Between the arms on each flank of a small quadcopter, the two body plates have nothing to keep them apart. This piece stands there on edge.

- The plates are 2.5 mm thick, with 6 mm between them.
- Each plate has a slot for it, one right above the other: 2.7 mm wide, with a straight part 12.2 mm long and round ends.
- Lengthwise, centred on the slots, there are 37 mm between the neighbouring arms.
- Nothing may stand out beyond the plates' outer faces.
- The load is a hand gripping the body, about 50 N. Thrust goes through the arms.
- It is fitted by hand while the plates are still open, and must hold itself without screws.
- 800 are needed a year.

A hand's grip asks little: 50 N on the 21 mm of shoulder beside the tabs, 2.5 mm thick, is about 1 MPa. So the web is a flat strip of phenolic laminate, 36.6 mm long, routed from 2.5 mm sheet, and the plates trap it by a tab on each edge.

The tabs are 12 mm long and rise 2.3 mm, so they end 0.2 mm short of the plates' outer faces. The body between them is exactly 6 mm high and spaces the plates.

A round cutter leaves a fillet in the corner between tab and shoulder, and that would hold the plate off its seat. A 2.2 mm relief in each of the four corners removes it, so the shoulders sit flat on the plates.

The web is the same both ways up and both ways round, so it can't be fitted wrongly.

CAD program (CadQuery, mm):

```python
"""Side web, drawn lying flat: x runs lengthwise, y from plate to plate, both from its middle; its thickness rises from z = 0."""

import cadquery as cq

PLATE, ARM_T = 2.5, 6
FIT = 0.2  # how far a tab ends short of the plate's outer face
RELIEF_R = 1.1  # lets a tab seat beside the cutter's round corner
TAB_H = PLATE - FIT
WEB_L = 36.6
WEB_TAB = 12


def four(x, y):
    return [(x, -y), (-x, -y), (-x, y), (x, y)]


def relief(x, y, away_x, away_y):
    """Centre of the relief at an inside corner; away points into the open."""
    return x + away_x * 0.7, y + away_y * 0.7


tabs = cq.Workplane("XY").rect(WEB_TAB, ARM_T + 2 * TAB_H).extrude(PLATE)

web = (
    cq.Workplane("XY")
    .rect(WEB_L, ARM_T)
    .extrude(PLATE)
    .union(tabs)
    .faces(">Z")
    .workplane(origin=(0, 0, PLATE))
    .pushPoints(four(*relief(WEB_TAB / 2, ARM_T / 2, 1, 1)))
    .circle(RELIEF_R)
    .cutThruAll()
)

result = web
```
